- Large wheel of the first gear stage in a robot's forearm drive. It slows the motor 8:1.
- Mate: a pinion of 14 teeth, module 0.8, 20°, profile shift +0.3, 12 mm wide. The axes are 50.4 mm apart.
- Shaft: 12.02 mm seat with a 4 mm key, between a shoulder and a ball bearing 13 mm away. The shoulder is 14 mm across, with a 0.5 mm chamfer on its edge. The bearing's inner ring may be touched up to 15 mm across.
- The housing wall is level with the bearing's face. The pinion's teeth start 1 mm before the shoulder and end 2 mm short of that wall.
- Torque: 21 N m at peak, in both directions; runs in grease.
- It must not creep on the shaft.
- Quantity: 300 a year.

Eight times 14 teeth makes 112. A shift of −0.3 balances the pinion's +0.3, so the centre distance stays at (11.2 + 89.6) / 2 = 50.4 mm. The tips are 90.7 mm across.

At 21 N m the tooth force is 21 / 0.0448 = 470 N. That reverses for years on small teeth, so I choose 16MnCr5, hobbed and case-hardened, with the bore ground afterwards.

The teeth are 10 mm wide, 1 mm inside the pinion's at each end, so small axial errors cost no contact. They start at the shoulder and stay 3 mm clear of the housing wall. A 20 mm hub fills the last 3 mm to the bearing and narrows to 13.5 mm, so that it touches only the inner ring.

The 12 mm bore is a light press on the 12.02 mm seat. That stops creep, and the broached keyway secures the drive.

The bore's chamfer is 0.5 mm at the bearing but only 0.2 mm at the shoulder. There 0.5 mm would open to 13 mm, just where the shoulder's flat ends, and the wheel would have no face to seat on; 0.2 mm leaves a ring 0.3 mm wide to bear. The shaft's inner corner must then be no rounder than 0.2 mm, which I ask of its designer.

CAD program (CadQuery, mm):

```python
"""J4 first wheel."""

import math
import cadquery as cq

LEAD_IN = 0.5
KEYWAY = {4: (2.5, 1.8), 5: (3, 2.3), 6: (3.5, 2.8), 8: (4, 3.3)}  # DIN 6885: depth in the shaft and in the hub
MODULE, TEETH, WIDTH, SHIFT = 0.8, 112, 10, -0.3
BACKLASH, PRESSURE_ANGLE = 0.04, 20
J4_FLOOR = -126
J4_FIRST_X = -129
COUNTER_SEAT = 12
COUNTER_BODY = 14
SHOULDER_LEAD = 0.2  # the bore's chamfer at the shoulder, whose flat ends at 13 across
COUNTER_KEY = 4
J4_FIRST_LENGTH = J4_FLOOR - J4_FIRST_X + WIDTH


def polar(radius, angle):
    return radius * math.cos(math.radians(angle)), radius * math.sin(math.radians(angle))


def gear_outline():
    """Involute teeth, the first centred on +x."""
    alpha = math.radians(PRESSURE_ANGLE)
    base = MODULE * TEETH / 2 * math.cos(alpha)
    tip = MODULE * (TEETH + 2 + 2 * SHIFT) / 2
    root = tip - 2.25 * MODULE
    middle = root + 0.45 * (tip - root)
    thick = (math.pi / 2 + 2 * SHIFT * math.tan(alpha) - BACKLASH) / TEETH + math.tan(alpha) - alpha

    def flank(r, centre, side):
        roll = math.acos(base / r)
        return polar(r, centre + side * math.degrees(thick - math.tan(roll) + roll))

    pitch = 360 / TEETH
    outline = cq.Workplane("XY").moveTo(*flank(root, 0, -1))
    for centre in (k * pitch for k in range(TEETH)):
        outline = (
            outline.threePointArc(flank(middle, centre, -1), flank(tip, centre, -1))
            .lineTo(*flank(tip, centre, 1))
            .threePointArc(flank(middle, centre, 1), flank(root, centre, 1))
        )
        if centre < 360 - 1.5 * pitch:
            outline = outline.lineTo(*flank(root, centre + pitch, -1))
    return outline.close()


# Teeth from z = 0, then a hub that narrows to its nose, so that it bears on a bearing's inner ring only.
hub_r, nose_r = (COUNTER_BODY + 6) / 2, (COUNTER_BODY - 0.5) / 2
hub = (
    cq.Workplane("XZ")
    .polyline([
        (0, WIDTH),
        (hub_r, WIDTH),
        (hub_r, J4_FIRST_LENGTH - 1),
        (nose_r, J4_FIRST_LENGTH),
        (0, J4_FIRST_LENGTH),
    ])
    .close()
    .revolve(360, (0, 0), (0, 1))
)

bore_r = COUNTER_SEAT / 2
bore = (
    cq.Workplane("XZ")
    .polyline([
        (0, 0),
        (bore_r + SHOULDER_LEAD, 0),
        (bore_r, SHOULDER_LEAD),
        (bore_r, J4_FIRST_LENGTH - LEAD_IN),
        (bore_r + LEAD_IN, J4_FIRST_LENGTH),
        (0, J4_FIRST_LENGTH),
    ])
    .close()
    .revolve(360, (0, 0), (0, 1))
)

key_reach = bore_r + KEYWAY[COUNTER_KEY][1]
keyway = cq.Workplane("XY").center(key_reach / 2, 0).rect(key_reach, COUNTER_KEY).extrude(J4_FIRST_LENGTH)

result = gear_outline().extrude(WIDTH).union(hub).cut(bore).cut(keyway)
```
